A hotel robot's upper body is closed at the back by this half, which surrounds the locker's door and gives staff access to a key panel. Datum: the robot's axis at the floor, y forward.

Requirements:
- Meet the front half at y = 0, on an upright arc of 2,220 mm radius, 206 mm from the axis at z = 578. The front half has a tongue 1.4 mm thick and 2.8 mm long on the inside.
- Reach from a ring at z = 283 to the top at z = 900, but stay above z = 332 forward of y = −35.
- Take a bonded door frame, 292 mm wide at z = 561, 302 at 730 and 335 at 902.
- Take an almost flush six-sided lid: 114 mm wide at z = 392, 154 at 406, 100 at 472. Behind it a steel bracket at y = −187.5 carries a 66 × 20 mm key panel at z = 435, M4 nuts at x = ±52, z = 412, and the lid's magnets at x = ±24, z = 411.
- Fix to M4 pillars at x = ±210.5, y = −12, z = 788. A side strip, taped over each seam, covers the screws.
- Hotel's choice of colour; 2,000 a year.

The lid needs a recess and the keys must be reached through it, so one pocket does both and also hides two fixing screws. Its floor lies at y = −190 and is 2.5 mm thick, which brings its back onto the bracket. A 72 × 48 mm opening in the floor clears the key panel and lets the lid's magnets reach the steel.

The shell is ABS, injection moulded with 3 mm walls and pulled straight back, then painted to order. The door frame's opening and the pocket both have draft in that direction.

Along the seams a 3 mm deep rebate takes the tongue with 0.2 mm to spare, and leaves 1.4 mm of wall outside it. Inside pads rest on the pillars, with countersunk holes for M4, which lie across the pull and are drilled after moulding. The lower corners are cut back to y = −35.5 for the slit, with a 12 mm radius.

The sprue sits in the pocket's floor, where the lid covers the drilled hole.

The part in CadQuery (millimetres):

```python
"""Door shell."""

import math
import cadquery as cq

WALL, THIN_WALL, DRAFT = 3, 2.5, 1.5
RING_TOP = 283
SLIT_TOP = 332
SLIT_END_Y = -35
SLIT_END_R = 12
WAIST_R, WAIST_Z, FLANK_R = 206, 578, 2220
RIM_Z = 900
OPENING = [(146, 561), (151, 730), (167.5, 902)]  # half width, height
HATCH = [(57, 392), (77, 406), (50, 472)]


def pair(x, *rest):
    return [(x, *rest), (-x, *rest)]


def tan(degrees):
    return math.tan(math.radians(degrees))


def body_radius(z):
    return WAIST_R + FLANK_R - math.sqrt(FLANK_R**2 - (z - WAIST_Z) ** 2)


THIN = 2
COUNTERSINK = {3: 6.8, 4: 9.2}  # ISO 10642
CLEAR = {3: 3.4, 4: 4.5, 5: 5.5, 6: 6.6}  # ISO 273 medium
PILLAR_D = 16
STAYS = pair(12, 788)
STAY_PAD_X = 210.5
STAY_HEAD_X = 215
POCKET_Y = -190
POCKET_SCREWS = pair(52, 412)
KEYPAD_Z = 435
SPRUE_HOLE = (10, 462)


def both_sides(half):
    return [*half, *[(-x, y) for x, y in reversed(half)]]


def across(y, z=0):
    """The upright plane at y, drawn on as (x, height); its normal is -Y."""
    return cq.Workplane("XZ", origin=(0, y, z))


def drafted(shape, y, depth, grow=0, angle=DRAFT):
    """A prism of the sketch shape(grow) that narrows by its draft on the way from the plane at y."""
    far = shape(grow - depth * tan(angle)).moved(cq.Location((0, 0, depth)))
    return across(y).placeSketch(shape(grow), far).loft(ruled=True)


def flank(inset, low, high):
    """The waisted body's half section."""
    start, middle, end = [(body_radius(z) - inset, z) for z in (low, (low + high) / 2, high)]
    return across(0).moveTo(0, low).lineTo(*start).threePointArc(middle, end).lineTo(0, high).close()


def body(inset, low=RING_TOP - 5, high=RIM_Z + 5):
    """The door side's half of the waisted body."""
    return flank(inset, low, high).revolve(180, (0, 0, 0), (0, -1, 0))


def seam_lap(inset, low, depth):
    """The inner part of the wall at both seams, carried on toward the door side."""
    lap = flank(inset, low, RIM_Z).extrude(depth).cut(flank(WALL + 1, low, RIM_Z).extrude(depth))
    return lap.union(lap.mirror("YZ"))


def hatch_outline(grow):
    wire = cq.Wire.makePolygon(both_sides(HATCH), close=True).offset2D(grow, "intersection")[0]
    return cq.Sketch().face(wire).vertices().fillet(7 + grow)


def hatch_pocket(inset):
    return drafted(hatch_outline, POCKET_Y + inset, 35, inset - 0.5, -2)


def opening_outline(grow):
    (x0, z0), (x1, z1), (x2, z2) = OPENING
    wire = (
        cq.Workplane("XY")
        .moveTo(-x0 - grow, z0 - grow)
        .lineTo(x0 + grow, z0 - grow)
        .threePointArc((x1 + grow, z1), (x2 + grow, z2))
        .lineTo(-x2 - grow, z2)
        .threePointArc((-x1 - grow, z1), (-x0 - grow, z0 - grow))
        .close()
        .val()
    )
    return cq.Sketch().face(wire).vertices("<Y").fillet(5 + grow)


def opening(grow):
    """The door shell's cut-out for the surround."""
    return drafted(opening_outline, -110, 130, grow + 0.7, 1)


def stay_pads():
    """Flat pads inside the shell at both seams, which lie on the stays."""
    return (
        cq.Workplane("XY")
        .pushPoints(pair(STAY_PAD_X + 5, -26, STAYS[0][1]))
        .box(10, 45, PILLAR_D)
        .intersect(body(WALL / 2))
    )


def stay_holes():
    """Countersunk holes through the pads, which the side strips cover."""
    r, head = CLEAR[4] / 2, COUNTERSINK[4] / 2
    y, z = STAYS[1]
    turned = (
        cq.Workplane("XZ", origin=(STAY_HEAD_X, y, z))
        .polyline([(-2 * WALL, 0), (-2 * WALL, r), (r - head, r), (THIN, head + THIN), (THIN, 0)])
        .close()
        .revolve(360, (0, 0, 0), (1, 0, 0))
    )
    hole = cq.Workplane(obj=turned.val().transformGeometry(cq.Matrix()))
    return hole.union(hole.mirror("YZ"))


def door_shell_moulding():
    slit = [(1, RING_TOP - 1), (1, SLIT_TOP + 0.4), (SLIT_END_Y - 0.5, SLIT_TOP - 0.4), (SLIT_END_Y - 0.5, RING_TOP - 1)]
    slits = (
        cq.Workplane("YZ", origin=(-250, 0, 0))
        .polyline(slit)
        .close()
        .extrude(500)
        .edges("|X and <Y")
        .edges(">Z")
        .fillet(SLIT_END_R)
    )
    keypad = across(POCKET_Y + 5, KEYPAD_Z - 10).rect(72, 48).extrude(6).edges("|Y").fillet(4)
    screws = across(POCKET_Y + 5).pushPoints(POCKET_SCREWS).circle(CLEAR[4] / 2).extrude(6)
    return (
        body(0, RING_TOP, RIM_Z)
        .cut(body(WALL).cut(hatch_pocket(THIN_WALL)))
        .cut(hatch_pocket(0))
        .cut(opening(0))
        .cut(slits)
        .cut(seam_lap(1.4, SLIT_TOP - 2, 3))  # rebate
        .union(stay_pads())
        .cut(keypad)  # the pocket's floor
        .cut(screws)
    )


# where the sprue is drilled out
sprue = across(POCKET_Y + 5, SPRUE_HOLE[1]).circle(SPRUE_HOLE[0] / 2).extrude(6)

result = door_shell_moulding().cut(stay_holes()).cut(sprue)
```
